The open lower end of a gripper needs a shield against chips and stray fingers, IP20, through which two moving jaws can pass.

Measure from the centre of the housing's lower end, X along the jaw travel, Z up. The opening is 34.6 x 27.6 mm with 3.8 mm corners. A fixed rail ends at Z 1.5 and offers M2 threads at X ±6, Y 0. One jaw's web fills Y 7.3 to 11.2 and sweeps from X -3 to X 17; the other is the same, turned 180° about Z. The webs are plain between Z 0 and 2.5 and have blends above and below. The jaws' lugs slide past at Z -1.5.

No working load, only knocks and the odd chip. It comes off with the guide for greasing. Quantity: 400 a year.

A flat sheet fits the narrow band where the webs are plain. I take 1.5 mm stainless 304, which fills Z 0 to 1.5 exactly: it lies against the rail and ends flush with the housing. It needs no paint next to grease and sliding parts. Laser cutting suits the outline and needs no tool.

The plate is 34 x 27 mm, 0.3 mm clear of the opening all round, so it slides out with the rail. Each web gets a slot 4.5 mm wide, again 0.3 mm clear per side. It starts 2 mm behind the web's innermost position and runs out through the plate's edge, because at full stroke the web reaches that edge. A strip 2 mm wide remains outside each slot.

At 4.5 mm the slots are far below the 12.5 mm that IP20 allows. The two M2 screws are countersunk from below, since the lugs pass only 1.5 mm under the plate.

The model, in CadQuery:

```python
"""Cover."""

import cadquery as cq

MOUTH_W = 34.6
MOUTH_D = 27.6
MOUTH_R = 3.8
GAP_SHUT = 8
GAP_OPEN = 28
ROLLER_D = 4
INNER_ROW_Y = 5.3
SLIDE_OUT = 11.2
WEB_FROM = 2
RUN = 0.3
SHEET_T = 1.5
COVER_SCREW_X = 6
CLEAR = {2: 2.4, 2.5: 2.9, 3: 3.4, 6: 6.6}
SUNK_HEAD = 2.24  # ISO 10642, times the thread
ROLLER_R = ROLLER_D / 2
INNER_FLANK = INNER_ROW_Y + ROLLER_R
COVER_SCREWS = [(-COVER_SCREW_X, 0), (COVER_SCREW_X, 0)]
BOTH = (0, 180)

slot_end = WEB_FROM - (GAP_OPEN - GAP_SHUT) / 4 - 2
slot = (
    cq.Workplane("XY")
    .box(MOUTH_W, SLIDE_OUT - INNER_FLANK + 2 * RUN, SHEET_T, centered=False)
    .edges("|Z")
    .fillet(0.8)
    .translate((slot_end, INNER_FLANK - RUN, 0))
)

part = (
    cq.Workplane("XY")
    .box(MOUTH_W - 2 * RUN, MOUTH_D - 2 * RUN, SHEET_T, centered=(True, True, False))
    .edges("|Z")
    .fillet(MOUTH_R)
)
for turn in BOTH:
    part = part.cut(slot.rotate((0, 0, 0), (0, 0, 1), turn))

result = (
    part.faces("<Z")
    .workplane(origin=(0, 0, 0))
    .pushPoints(COVER_SCREWS)
    .cskHole(CLEAR[2], 2 * SUNK_HEAD, 90)
)
```
